Two battery packs lie side by side on a plywood tray in a drone and are pushed back against a foam pad. Design what holds them there from the front. Crews change packs in the field, often in gloves, and it must come off without tools.

Datum: the tray's top face and the packs' front faces. Together the packs are 161 mm wide and 58 high, and weigh 3.7 kg; at 3 g they push forward with 109 N. Their plugs stick out of the front faces, 40.5 mm either side of the middle, with their undersides 22.5 mm above the tray.

The tray is 3 mm thick and 160 wide. It is solid for 35 mm ahead of the packs and may be drilled there, with 30 mm free beneath except at two 10 mm tubes, 60 mm either side of the middle. Sixty a year.

A low angle across both packs does it: 130 mm wide, 26 deep and 18 high, so 4.5 mm stays free under the plugs. Base and face are 4 mm thick, and four 3 mm ribs tie them together. Sintered PA12 suits the ribbed shape at 60 a year and needs no tool.

One thumb screw in the middle should only hold the stop down. The thrust goes through two 8 mm pegs, 42 mm to each side, that drop through the tray. At 109 N they see 109 / (2 x 50) = 1.1 MPa in shear. They are 4 mm long, so they pass right through the 3 mm plywood, and their chamfered ends find the holes by feel.

The push acts about 9 mm above the tray's top and the pegs answer about 1.5 mm below it, so the stop tries to tip over its front edge, 12 mm ahead of the screw. That puts 109 x 10.5 / 12 = 95 N on the M4, which is little.

CAD program (FreeCAD, mm):

```python
"""Battery stop. It presses both packs back into the pad; its pegs take their thrust into the tray. Drawn about its screw."""

import FreeCAD as App
import Part
from FreeCAD import Vector

CLEAR = {2: 2.4, 3: 3.4, 4: 4.5, 5: 5.5}  # ISO 273 clearance holes
SPAR_FRAME = (100, 4)
TRAY_T = 3
PACK = (80, 185, 58)
PAD_FITTED = 4
PACK_REAR = SPAR_FRAME[0] - SPAR_FRAME[1] - PAD_FITTED
PACK_FRONT = PACK_REAR - PACK[1]
STOP_SIZE = (130, 26, 18)
STOP_T = 4
STOP_PEG_X = 42
STOP_PEG_D = 8
STOP_SCREW_Y = PACK_FRONT - STOP_SIZE[1] / 2 - 1

(wide, deep, high), face = STOP_SIZE, PACK_FRONT - STOP_SCREW_Y
profile = [(face - deep, 0), (face, 0), (face, high), (face - STOP_T, high), (face - deep, STOP_T)]
points = [Vector(-wide / 2, y, z) for y, z in profile]
stop = Part.Face(Part.makePolygon(points + points[:1])).extrude(Vector(wide, 0, 0))

pocket_wide = wide / 3 - 4
pocket = Part.makeBox(pocket_wide, deep, high, Vector(-pocket_wide / 2, face - STOP_T - deep, STOP_T))
pocket = pocket.makeFillet(2, [e for e in pocket.Edges if abs(e.CenterOfMass.z - STOP_T - high / 2) < 0.01])
stop = stop.cut([pocket.translated(Vector(i * (wide / 3 - 1), 0, 0)) for i in (-1, 0, 1)])

peg_long = TRAY_T + 1
pegs = [Part.makeCylinder(STOP_PEG_D / 2, peg_long, Vector(x, 0, -peg_long)) for x in (-STOP_PEG_X, STOP_PEG_X)]
stop = stop.fuse(pegs).removeSplitter()
stop = stop.makeChamfer(1, [e for e in stop.Edges if abs(e.CenterOfMass.z + peg_long) < 0.01])
stop = stop.cut(Part.makeCylinder(CLEAR[4] / 2, high + 2, Vector(0, 0, -1)))

result = stop
Part.show(result)
```
